I need one half of a clamp that joins a drone's landing leg to its cross brace. The leg is a 25 mm aluminium tube and the brace a 14 mm one. Their axes meet at 76.6° in the plane where the two clamp halves part, and the brace stops 15 mm from the leg's axis. Neither tube may be drilled here. The other half takes two 3.5 mm tapping screws. Measured from the crossing of the axes, along the brace and across it, these sit at (23, 13) and (17, -13) mm, the first on the side to which the leg leans. Seen from outside the half I need, with the brace running to the right, that side is up. A hard landing pulls about 250 N along the brace. The clamp lives in spray, mud and sun. We need 8,000 a year.

The clamp must grip two tubes by friction alone, so I give it a half-round channel for each, cut to the tube's own diameter. Its parting face stands 0.4 mm back from the plane of the axes. With the same gap on the other half, the screws can pull the tubes tight before the halves meet.

Glass-filled PA6 suits the load and the wet, and 8,000 a year pays for a mould. It must be a black, UV-stabilised grade, since plain PA6 grows brittle in the sun. The walls round both tubes and the flange between them are all 3 mm, so the part cools evenly. Both screws sit in the corners between leg and brace, one on each side of the brace, and so clamp both tubes. Their bosses are 8.5 mm across with 3.9 mm clearance holes, which leaves the thread to the other half. The outside has 1.5° of draft, the bosses 1°. The grip against 250 N still needs a pull test.

CAD program (OpenSCAD, mm):

```openscad
// Tee cap.

$fn = 96;
eps = 0.01;

FRAME_Z = 492;
LEG_D = 25;
LEG_TOP = [273, 167, FRAME_Z];
LEG_FOOT = [412, 286, LEG_D / 2];
LEG_UP = (LEG_TOP - LEG_FOOT) / norm(LEG_TOP - LEG_FOOT);
BRACE_D = 14;
TEE_ANGLE = acos(-LEG_UP.y);
TEE_SCREWS = [[23, 13], [17, -13]];
TEE_GAP = 0.4;
TEE_REACH = 44;
TEE_BOSSES = 5;
TEE_LEG = [cos(TEE_ANGLE), sin(TEE_ANGLE)];

hole_d = 3.9;

function unit(v) = v / norm(v);

// A point a along the leg and b to its right.
function by_leg(a, b) = TEE_LEG * a + [TEE_LEG.y, -TEE_LEG.x] * b;

// The corners of a counterclockwise outline, with each side moved inward by inset.
function inset_corners(points, inset) = [
    for (k = [0 : len(points) - 1])
        let (
            n = len(points),
            before = unit(points[k] - points[(k + n - 1) % n]),
            after = unit(points[(k + 1) % n] - points[k]),
            way = before + after
        )
        points[k] + [-way.y, way.x] * inset / (1 + before * after)
];

// Extrudes a convex, rounded outline from z0 to z1; draft narrows it on the way.
module pad(corners, z0, z1, draft, radius) {
    hull()
        for (p = inset_corners(corners, radius))
            translate([p.x, p.y, z0])
                cylinder(h = z1 - z0, r1 = radius, r2 = radius - (z1 - z0) * tan(draft));
}

// A round boss; draft narrows it on the way.
module boss(d, length, draft = 0) {
    cylinder(h = length, r1 = d / 2, r2 = d / 2 - length * tan(draft));
}

module along_leg() {
    rotate([0, 90, TEE_ANGLE]) translate([0, 0, -30]) children();
}

module along_brace() {
    rotate([0, 90, 0]) children();
}

// What bounds one half of the tee.
module tee_body() {
    plan = [
        by_leg(22, -15.6), by_leg(-22, -15.6), by_leg(-22, 20),
        [TEE_REACH, -11], [TEE_REACH, 11], by_leg(22, 25)
    ];
    pad(plan, TEE_GAP, 20, 1.5, 3);
}

difference() {
    intersection() {
        union() {
            along_leg() boss(LEG_D + 6, 60);
            along_brace() boss(BRACE_D + 6, 50);
            translate([-60, -60, 0]) cube([120, 120, 3.4]);
            for (p = TEE_SCREWS)
                translate(p) boss(8.5, TEE_BOSSES, 1);
        }
        tee_body();
    }
    along_leg() boss(LEG_D, 60);
    along_brace() boss(BRACE_D, 50);
    for (p = TEE_SCREWS)
        translate(p) boss(hole_d, TEE_BOSSES + eps, 0.6);
}
```
